We want an extension screw for the head of a jack's ram, so that the user can take up idle height by hand before pumping. It bears 196 kN at any extension, up to 60 mm.

Datum is the ram's flat top, 48 mm across.
- **Below:** the ram has an M33 x 3.5 thread, 32 mm long from the top, then a clear 35 mm bore.
- **Above:** with the screw home, an S355 thrust plate lies at 14 mm. A ring of 50 mm bore hangs 6 mm down from it and must centre the screw's head.
- **Stop:** a 34 x 3 mm washer, held on the tail by an M10 x 20 cap screw, catches the thread's lower end at full extension.

It is turned with only the return springs pressing on it, with a short bar, in the gap under the ring. Oily, gritty surroundings. 3,000 a year.

The shank is 92 mm long: 32 mm of thread in the ram plus 60 mm of extension. At the stop about 30 mm of thread still hold, as the tail is chamfered.

The head is 14 mm high and 46 mm across, 2 mm clear of the ring all round. Its chamfered top leaves a 42 mm face, which presses on the plate with 142 MPa. Four 5 mm holes for the bar sit 4 mm up. Their upper edge is at 6.5 mm and the ring ends at 8 mm, so the bar goes in with the screw home.

A relief of 28.4 mm under the head lets the thread run out and the head seat flat. When extended, it carries the full force at 310 MPa, about where plain C45 yields, so I use 42CrMo4. The piece is turned from bar, threaded, drilled, tapped for the stop and blackened.

CAD program (OpenSCAD, mm):

```openscad
// Saddle screw.

$fn = 96;

JACK_H = 238; // closed
FLOOR_Z = 26;
POINT = tan(31); // a drill's point, per mm of radius
RAM_L = 198;
SADDLE_THREAD = 33;
SADDLE_L = 92;
// holes for a tommy bar, below the saddle ring
SADDLE_D = 46;
TOMMY_D = 5;
TOMMY_Z = 4;
STOP_SCREW = 10;
STOP_SCREW_L = 20;
SADDLE_H = JACK_H - FLOOR_Z - RAM_L;

SADDLE_RELIEF = [SADDLE_THREAD - 4.6, -6, 0];
SADDLE = [
    [SADDLE_THREAD - 5, -SADDLE_L],
    [SADDLE_THREAD, 2.5 - SADDLE_L],
    [SADDLE_THREAD, SADDLE_RELIEF[1]],
    [SADDLE_RELIEF[0], SADDLE_RELIEF[1]],
    [SADDLE_RELIEF[0], SADDLE_RELIEF[2]],
    [SADDLE_D, 0],
    [SADDLE_D, SADDLE_H - 2],
    [SADDLE_D - 4, SADDLE_H]
];

// The solid of a turned outline, given as [diameter, z].
module turned(outline) {
    rotate_extrude()
        polygon([
            [0, outline[0][1]],
            for (p = outline) [p[0] / 2, p[1]],
            [0, outline[len(outline) - 1][1]]
        ]);
}

// A drilled hole with its point, going up from the origin, its depth to the drill's shoulder.
module drill(mouth, d, depth) {
    turned(concat(mouth, [[d, depth], [0.02, depth + d / 2 * POINT]]));
}

// thread at the major diameter
module stop_hole() {
    translate([0, 0, -SADDLE_L])
        drill(
            [[STOP_SCREW, -1], [STOP_SCREW, STOP_SCREW_L], [8.5, STOP_SCREW_L]],
            8.5, STOP_SCREW_L + 4
        );
}

module tommy_hole() {
    translate([SADDLE_D / 2, 0, TOMMY_Z])
        rotate([0, -90, 0])
            drill([[TOMMY_D, -1]], TOMMY_D, 8);
}

module screw() {
    difference() {
        turned(SADDLE);
        stop_hole();
        for (angle = [0, 90, 180, 270])
            rotate([0, 0, angle]) tommy_hole();
    }
}

screw();
```
